Design the inner frame of a hand pipette, 4,000 a year. It holds the setting mechanism in the grip. Heights are from its lower face, on one axis.

- Outside: M17 x 1 nut, 0 to 8.5 mm. PP grip floor at 10 to 12 mm, hole 17.3 mm; the frame goes in from above and must stay. Above the floor the grip's bore is oval and keeps the frame from turning: 19.4 mm wide, growing to 20.6 mm at 76.3 mm, and 6.5 mm deeper toward the back than the front.
- Inside: turning spigot, 12.45 mm, 13 mm deep, with a 12.5 x 1 O-ring at its base. M12 x 0.5 calibration sleeve, threaded from 18 mm, with a 10 x 1.5 O-ring at 16.2 mm that grips the spigot's bore; a key reaches its notches from the front at 34.3 to 36.3 mm, ±0.5. Pressed nut, 11 mm with 9.6 mm flats, 48.5 to 53.5 mm. Three 15 mm number wheels, 56.7 to 73.2 mm, read from the front, the lowest with a 10 mm hub that reaches down to 54.9 mm; their pinions' 1.5 mm axle lies 9.8 mm behind the axis.
- On top, at 76.3 mm: a collet with two 1.7 mm screws.
- Behind: a push bar, 7 mm travel, and its 4.6 mm spring.

Loads: 120 N upward or 3 N m of tilt from the spigot, 40 N downward on the sleeve. Steam at 121 °C.

Nearly everything here must share one axis and keep it through steam, so I mould the frame in one piece from PPS-GF40, which stays stiff at 121 °C. Two cores meet at a bulkhead between the pressed nut and the wheels.

Moulded bores need draft, which a bearing or fine thread cannot use. The spigot's bore is therefore reamed to 12.5 mm over 18 mm, the sleeve's thread is tapped, and the axle hole is drilled to 1.6 mm. The M17 thread is formed in the tool.

An 18 mm bead snaps through the 17.3 mm floor. The PP floor stretches 4%, so the stiff frame need not give.

The front has two openings: one 11.8 mm wide over the wheels, and one of 7 x 5 mm for the key, long enough for the sleeve's ±0.5 mm. At the back, lugs carry the axle and a channel guides the spring. A moulded seat with matching flats stops the pressed nut from turning.

The model, in CadQuery:

```python
"""Frame. Its axis lies along X, with the lower face at x = 101 and the top toward +X; the front is +Z."""

import math
import cadquery as cq

DRAFT = 0.6
SLOPE = math.tan(math.radians(DRAFT))
STROKE = 15
LEAD = 0.5
OVERRUN = 0.25
SHORT_SCREW_L = 6
PILOT_D = 1.36
FRAME_X = 101
SWIVEL_BORE = 12.5
SWIVEL_TOP = 119
RECESS_R = 7.4
RECESS_L = 0.65
SHELL_X = 111
FLOOR_X = 113
BORE_R = 9.7
FRAME_R, FRAME_TOP, BULKHEAD_X, COUNTER_R = 9.5, 177.3, 155.5, 8.25
NUT_THREAD = (17, 1)
SLEEVE_THREAD = (12, LEAD)
VOLUME_NUT_X, VOLUME_NUT_D, VOLUME_NUT_L, VOLUME_NUT_FLATS, FLATS_L = 149.5, 11, 5, 9.6, 2
STOP_L = 2.5
SCREW_X = VOLUME_NUT_X - OVERRUN - STOP_L
COLLAR_T = 1.5
FIRST_STOP = SCREW_X - COLLAR_T - STROKE
TAPPED_TOP = 126.5
PLUG_L = 5
PLUG_HEAD = 2
WHEEL_X = 156.6
WHEEL_PITCH = 5.9
DRUM_R = 7.5
DRUM_L = 3.6
TOOTH_L = 1.1
HUB_R = 5
AXLE_X = 157.1
AXLE_Z = -9.8
AXLE_HOLE = 1.6
DRUM_TOP = TOOTH_L + DRUM_L
PINION_X = WHEEL_X + DRUM_TOP - 0.9
COLLET_X = WHEEL_X + 3 * WHEEL_PITCH + 0.1
FLANGE_T, SCREW_CIRCLE_R = 1.2, 10.2
COLLET_SCREWS = [(side * SCREW_CIRCLE_R * math.sqrt(0.5), -SCREW_CIRCLE_R * math.sqrt(0.5)) for side in (1, -1)]
BAR_IN = 13.8
RAIL_Y = 2.6
RAIL_Z = -12.9
LUG_X = 147
EJECTOR_SEAT = 117


def turned(*outline):
    """Revolves an outline of (x, radius) about the X axis."""
    return cq.Workplane("XY").polyline(outline).close().revolve(360, (0, 0, 0), (1, 0, 0))


def block(x, y, z):
    """A block between the pairs x and y that rises from z[0] to z[1] with draft."""
    length, width = x[1] - x[0], y[1] - y[0]
    lean = 2 * SLOPE * abs(z[1] - z[0])
    return (
        cq.Workplane("XY", origin=(sum(x) / 2, sum(y) / 2, z[0]))
        .rect(length, width)
        .workplane(offset=z[1] - z[0])
        .rect(length - lean, width - lean)
        .loft(ruled=True)
    )


def plain_hole(x, depth, y, z, d=PILOT_D):
    """A plain hole along X."""
    return cq.Workplane("YZ", origin=(x, y, z)).circle(d / 2).extrude(depth)


def flats(af, x0, x1):
    return (
        cq.Workplane("XY")
        .pushPoints([((x0 + x1) / 2, 0, side * (af / 2 + 1)) for side in (1, -1)])
        .box(x1 - x0, af, 2)
    )


def frame_cores():
    """The frame's lower and upper bores as moulded; the lower ends in the volume nut's seat, with its two flats."""
    seat, top, thrust = VOLUME_NUT_D / 2 - 0.05, VOLUME_NUT_X + VOLUME_NUT_L, WHEEL_X + TOOTH_L - 0.03
    mouth, r = FRAME_X + RECESS_L, SWIVEL_BORE / 2
    lower = turned(
        (FRAME_X, 0), (FRAME_X, RECESS_R), (mouth, RECESS_R), (mouth, r + 0.25), (mouth + 0.9, r - 0.15), (SWIVEL_TOP, 5.82),
        (top, seat), (top, 3.75), (BULKHEAD_X, 3.75), (BULKHEAD_X, 0),
    ).cut(flats(VOLUME_NUT_FLATS, top - FLATS_L, top))
    upper = turned(
        (BULKHEAD_X, 0), (BULKHEAD_X, HUB_R + 0.1), (thrust, HUB_R + 0.1), (thrust, DRUM_R + 0.2), (COLLET_X, DRUM_R + 0.45), (COLLET_X, COUNTER_R),
        (FRAME_TOP, COUNTER_R + 0.04), (FRAME_TOP, 0),
    )
    return lower, upper


def frame_moulding():
    r, stop = NUT_THREAD[0] / 2, LUG_X + 3
    frame = turned(
        (FRAME_X, 0), (FRAME_X, r), (SHELL_X - 1.5, r), (SHELL_X - 0.55, r + 0.5), (SHELL_X - 0.35, r + 0.5), (SHELL_X + 0.05, r + 0.05), (FLOOR_X, r + 0.05),
        (FLOOR_X, FRAME_R), (FLOOR_X + 1.5, FRAME_R), (FLOOR_X + 3, 8), (stop, 7.7), (BULKHEAD_X + 1, FRAME_R), (FRAME_TOP, FRAME_R), (FRAME_TOP, 0),
    )
    frame = frame.union(
        turned((FRAME_TOP - 3, 0), (FRAME_TOP - 3, FRAME_R), (FRAME_TOP - 1.5, 10.2), (FRAME_TOP, 10.2), (FRAME_TOP, 0))
    )  # centres it in the shell
    frame = frame.cut(
        cq.Workplane("XY", origin=(FRAME_X - 1, 0, FRAME_R + 0.05))
        .box(FRAME_TOP - FRAME_X + 2, 30, 5, centered=(False, True, False))
    )
    frame = frame.union(block((FLOOR_X, stop + 1.5), (-RAIL_Y - 1.3, RAIL_Y + 1.3), (-5, RAIL_Z)))  # the ejector spring's channel
    frame = frame.cut(block((EJECTOR_SEAT, stop), (-RAIL_Y, RAIL_Y), (RAIL_Z, -8.2)))
    frame = frame.union(block((BULKHEAD_X, FRAME_TOP), (-2.2, 2.2), (-7, 0.6 - BAR_IN)))  # lugs for the axle; the upper one stops the push bar
    frame = frame.cut(block((PINION_X - 0.1, PINION_X + 2 * WHEEL_PITCH + 0.13), (-4, 4), (-BAR_IN, -5)))
    frame = frame.union(block((FLOOR_X, FLOOR_X + 3), (0.1 - BORE_R, BORE_R - 0.1), (0, -8.3)))  # this block and the screw bosses key it in the shell's oval bore
    pilot_l = SHORT_SCREW_L - FLANGE_T + 0.5
    for y, z in COLLET_SCREWS:
        frame = frame.union(block((FRAME_TOP - 6.2, FRAME_TOP), sorted((0.72 * y, 1.37 * y)), (0, z - 1.9)))
        frame = frame.cut(plain_hole(FRAME_TOP - pilot_l, pilot_l, y, z))
    frame = frame.cut(block((WHEEL_X + TOOTH_L, COLLET_X - 0.5), (-5.9, 5.9), (11, 4)))
    frame = frame.cut(block((FIRST_STOP + PLUG_L - 1.5, FIRST_STOP + PLUG_L + PLUG_HEAD + 1.5), (-3.5, 3.5), (9, 3)))  # the opening for the calibration key
    lower, upper = frame_cores()
    return frame.cut(lower).cut(upper)


# reamed for the spigot, tapped for the calibration sleeve, drilled for the axle
result = (
    frame_moulding()
    .cut(plain_hole(FRAME_X, SWIVEL_TOP - FRAME_X, 0, 0, SWIVEL_BORE))
    .cut(plain_hole(FRAME_X, TAPPED_TOP - FRAME_X, 0, 0, SLEEVE_THREAD[0]))
    .cut(plain_hole(AXLE_X, FRAME_TOP - AXLE_X, 0, AXLE_Z, AXLE_HOLE))
)
```
